Each finger of our robot hand hangs on a bracket at its knuckle, and that bracket is yours. We need 8,000 a year. Datum is the knuckle axis: x toward the palm, y along the axis, z toward the fingertip, in mm.

The finger turns on a 4 mm axle from -5° to 80°. Its ears' inner faces are at y = ±4.9. A 5 mm wide crank turns on the same axle, in the middle. A link 1.5 mm thick swings on a fixed 2 mm pin at x = 7, z = 0, with 1.9 mm spacers on both sides. The servo's 5 mm rod end slides along x = -6.5, up to z = -4.3.

The frame's face is at x = -1.1, below z = -9.6, with M2 threads at y = ±4.6, z = -14 and 2 mm dowels at z = -12.2 and -18.2. The next bracket is 17.7 mm away. The axle pulls up with 277 N at worst, and the link pushes its pin back with 160 N. The bracket must also stop the open finger at -5°. At 0° the finger's ears reach 4.7 mm below the axle, and the heel behind them slopes from x = -4.7, z = 3.2 to x = -6.8, z = 4.9.

The crank and link need a slot in the middle, the axle and pin need ears beside it, and the rod needs a way up from below. All of these can be drawn along z, so the bracket is an A380 die casting made upright.

The slot is 5.7 mm wide. The axle's ears are 1.5 mm thick after facing and hold flanged bushes in 5 mm seats reamed in line. At 277 N each ear carries 139 N on 5 × 1.5 mm, about 18 MPa. The link's pin is tight in two further ears, 1.65 mm thick.

A tongue reaches down the frame's face, with a channel 5.2 mm wide for the rod end. Two dowels take the pull, 277 / (2 × 3.14) = 44 MPa in shear. The M2 screws hold the tongue against the frame: the link's push at z = 0 levers on the tongue's foot at z = -20.5 and puts at most 160 × 20.5 / 6.5 = 505 N on the two, or 505 / (2 × 2.07) = 122 MPa. Stainless A2-70 screws yield at 450 MPa. The body is 15.6 mm wide and clears its neighbour by about 2 mm. Horns behind the ears catch the finger's heel at -5°, so the stop needs no extra part.

CAD program (build123d, mm):

```python
"""Knuckle bracket. Carries the knuckle axle and the coupling link's lug; its horns stop the open finger, and its tongue is dowelled and screwed to the frame."""

import math
from collections import namedtuple
from build123d import *

DRAFT = 1.0
SLOPE = math.tan(math.radians(DRAFT))
FAR = 60
PITCH = {1.6: 0.35, 2: 0.4, 2.5: 0.45, 3: 0.5, 4: 0.7, 7: 0.5}
DOWEL_TIGHT = 1.99
DOWEL_SLIP = 2.01
LEAD_IN = 0.25
KNUCKLE_RANGE = (-5, 80)
LUG = (7, 0)
KNUCKLE_PIN = 4
KNUCKLE_EAR = 4.7
KNUCKLE_GAP = 4.9
BUSH_WALL = 0.5
BUSH_FLANGE = 0.4
END_PLAY = 0.15
BRACKET_SLOT = 2.85
BASE_SIDE = [(-9, 6.6), (-KNUCKLE_EAR, 3.2), (-KNUCKLE_EAR + 0.1, -KNUCKLE_EAR, 4.5), (KNUCKLE_EAR - 0.3, -KNUCKLE_EAR, 4.5), (5.9, 9), (9, 10), (9, 16.3), (2.6, 24.8), (0, 27.7), (-9, 27.2)]
BRACKET_X, BRACKET_HALF, BRACKET_Z, BRACKET_FLOOR, LUG_HALF = (-11, 10.7), 7.8, -9.5, -5.3, 4.5
BRACKET_NOTCHES, BRACKET_NOTCH, BRACKET_REBATE = (-8, 7.4), (1.6, 1, 1.1), 0.3  # notch: width, depth, height
HEEL_STOP = (0.1, 0.55)  # the stretch of the finger's heel that the horns' slope follows at -5°; the body's top, at z = 3.5, cuts the slope off at about 0.24
TONGUE_X, TONGUE_Z, TONGUE_SCREW, TONGUE_HALF = (-5.4, -1.1), -20.5, (4.6, -14), 6.6
TONGUE_WEB_X = -3.6
TONGUE_WAY = 2.6
TONGUE_PINS_Z = (-12.2, -18.2)
X, Y, Z = Vector(1, 0, 0), Vector(0, 1, 0), Vector(0, 0, 1)
CUT, KEEP = Mode.SUBTRACT, Mode.INTERSECT


def turned(p, angle, shift=(0, 0)):
    c, s = math.cos(math.radians(angle)), math.sin(math.radians(angle))
    return (shift[0] + p[0] * c + p[1] * s, shift[1] - p[0] * s + p[1] * c, *p[2:])


def outline(corners):
    """A face through corners (u, v) or (u, v, radius)."""
    points, runs = [Vector(c[0], c[1]) for c in corners], []
    for k, (corner, p) in enumerate(zip(corners, points)):
        if len(corner) < 3 or not corner[2]:
            runs.append([p])
            continue
        a, b = (points[k - 1] - p).normalized(), (points[(k + 1) % len(points)] - p).normalized()
        half, r = math.radians(a.get_angle(b)) / 2, corner[2]
        runs.append([p + a * (r / math.tan(half)), p + (a + b).normalized() * (r / math.sin(half) - r), p + b * (r / math.tan(half))])
    edges = []
    for run, after in zip(runs, runs[1:] + runs[:1]):
        if len(run) == 3:
            edges.append(Edge.make_three_point_arc(*run))
        if (after[0] - run[-1]).length > 1e-6:
            edges.append(Edge.make_line(run[-1], after[0]))
    face = Face(Wire(edges))
    return face if face.normal_at().Z > 0 else outline(corners[::-1])


def side(corners, y=0):
    """A sketch in (x, z); it looks toward -Y."""
    return Plane.XZ.offset(-y) * outline(corners)


def front(corners, x=0):
    """A sketch in (y, z); it looks toward +X."""
    return Plane.YZ.offset(x) * outline(corners)


def plan(corners, z=0):
    return Plane.XY.offset(z) * outline(corners)


def across(corners, y0=-FAR, y1=FAR):
    return Solid.extrude(side(corners, y0), Y * (y1 - y0))


def through(corners, x0=-FAR, x1=FAR):
    return Solid.extrude(front(corners, x0), X * (x1 - x0))


Bore = namedtuple("Bore", "kind at along d depth sink", defaults=[0])  # kind: drill, flat, ream or tap


def tap_drill(hole):
    """Diameter and depth of the hole under a thread."""
    return round(hole.d - PITCH[hole.d], 2), round(hole.depth + 2 * PITCH[hole.d], 2)


def drill(holes):
    """Cuts the holes in the piece that is being built."""
    for hole in holes:
        start, along = Vector(hole.at), Vector(hole.along)
        d, depth = tap_drill(hole) if hole.kind == "tap" else (hole.d, hole.depth)
        mouth = [(hole.sink / 2 + 1, -1), (hole.d / 2, (hole.sink - hole.d) / 2)] if hole.sink else [(hole.d / 2, 0)]
        core = [(d / 2, hole.depth), (d / 2, depth)] if hole.kind == "tap" else []
        section = [(0, mouth[0][1]), *mouth, (hole.d / 2, hole.depth), *core, (0, depth + (0 if hole.kind == "flat" else 0.3 * d))]
        revolve(Plane(start, z_dir=along) * side(section), Axis(start, along), mode=CUT)


def cross_hole(kind, p, d, half):
    return Bore(kind, (p[0], -half, p[1]), Y, d, 2 * half)


def pin_seat(start, along, depth, d=DOWEL_TIGHT):
    """A reamed hole with a lead-in; start lies on the face."""
    return Bore("ream", start, along, d, depth, round(d + 2 * LEAD_IN, 1))


def cross_seat(p, half, d=DOWEL_TIGHT):
    """Across the limb, with the lead-in on the +Y side, from where pins go in."""
    return pin_seat((p[0], half, p[1]), -Y, 2 * half + 1, d)


def bush_seats(p, pin, gap, face_d):
    """The bore for two flanged bushes that run between ears at +-gap, and the faces under their flanges."""
    y = gap - END_PLAY - BUSH_FLANGE
    return [*spot_faces(p, face_d, y), cross_hole("ream", p, pin + 2 * BUSH_WALL, y + 0.8)]


def spot_faces(p, d, y, depth=1):
    return [Bore("flat", (p[0], s * (y + depth), p[1]), Y * -s, d, depth) for s in (-1, 1)]


BRACKET_PIVOT = bush_seats((0, 0), KNUCKLE_PIN, KNUCKLE_GAP, 8)
BRACKET_HOLES = [cross_seat(LUG, LUG_HALF), *(pin_seat((TONGUE_X[1], 0, z), -X, 3.4, DOWEL_SLIP) for z in TONGUE_PINS_Z),
                 *(Bore("drill", (TONGUE_X[0] - 0.5, s * TONGUE_SCREW[0], TONGUE_SCREW[1]), X, 2.2, 6) for s in (-1, 1))]


def tapered_up(half, z0=-20, z1=6):
    """A slab about y = 0 with draft along Z; half holds at z = 0 and is negative for a slot."""
    return through([(s * abs(half - SLOPE * z), z) for s, z in ((-1, z0), (1, z0), (1, z1), (-1, z1))])


def bracket_slot():
    return across([(-9.8, BRACKET_Z - 0.01), (-3.6, BRACKET_Z - 0.01), (0.4, BRACKET_FLOOR), (20, BRACKET_FLOOR), (20, 6), (-20, 6),
                   (-20, BRACKET_FLOOR - 0.7), (-9.9, BRACKET_FLOOR - 0.7)]) & tapered_up(-BRACKET_SLOT)


def bracket_notches():
    """Two notches in each lower edge, and the rebate between them."""
    wide, deep, high = BRACKET_NOTCH
    (a, b), (c, d) = ((x - wide / 2, x + wide / 2) for x in BRACKET_NOTCHES)
    edge = [(a, -1), (a, deep), (b, deep), (b, BRACKET_REBATE), (c, BRACKET_REBATE), (c, deep), (d, deep), (d, -1)]
    return [Solid.extrude_taper(plan([(x, s * (BRACKET_HALF - depth)) for x, depth in edge], BRACKET_Z - 0.5), Z * (high + 0.5), 2 * DRAFT) for s in (-1, 1)]


drilled = True

x0, x1 = BRACKET_X
seat, back, face = -BRACKET_FLOOR, TONGUE_X[0] - 0.04, TONGUE_X[1] + 0.04
low, top = (turned([b + (a - b) * t for a, b in zip(*BASE_SIDE[:2])], KNUCKLE_RANGE[0]) for t in HEEL_STOP)
cheek = [(TONGUE_WEB_X, TONGUE_WAY, 0.5), (back, TONGUE_WAY, 0.3), (back, TONGUE_HALF, 0.5), (face, TONGUE_HALF, 0.5)]
with BuildPart() as bracket:
    extrude(plan([(x0, -BRACKET_HALF, 2), (x1, -BRACKET_HALF, 1), (x1, BRACKET_HALF, 1), (x0, BRACKET_HALF, 2)], BRACKET_Z), 13, taper=DRAFT)
    extrude(side([(x0 - 0.3, BRACKET_Z), (x0 - 0.1, 0.3, 4), (*top, 0.4), low, (-seat, -seat, seat - 0.1), (12, -seat), (12, BRACKET_Z)]), 10, both=True, mode=KEEP)
    lugs = [(-3.9, -7), (-3.7, 3.7, 3.6), (3.7, 3.7, 3.6), (3.8, -1), (4.6, -1), (4.7, 2.3, 2.2), (9.3, 2.3, 2.2), (9.5, -7)]
    add(across(lugs) & tapered_up(LUG_HALF))
    add(bracket_slot(), mode=CUT)
    extrude(plan(cheek + [(x, -y, r) for x, y, r in cheek[::-1]], BRACKET_Z), TONGUE_Z - BRACKET_Z, taper=0.6)
    add(bracket_notches(), mode=CUT)
    if drilled:
        drill(BRACKET_PIVOT + BRACKET_HOLES)

result = bracket.part
```
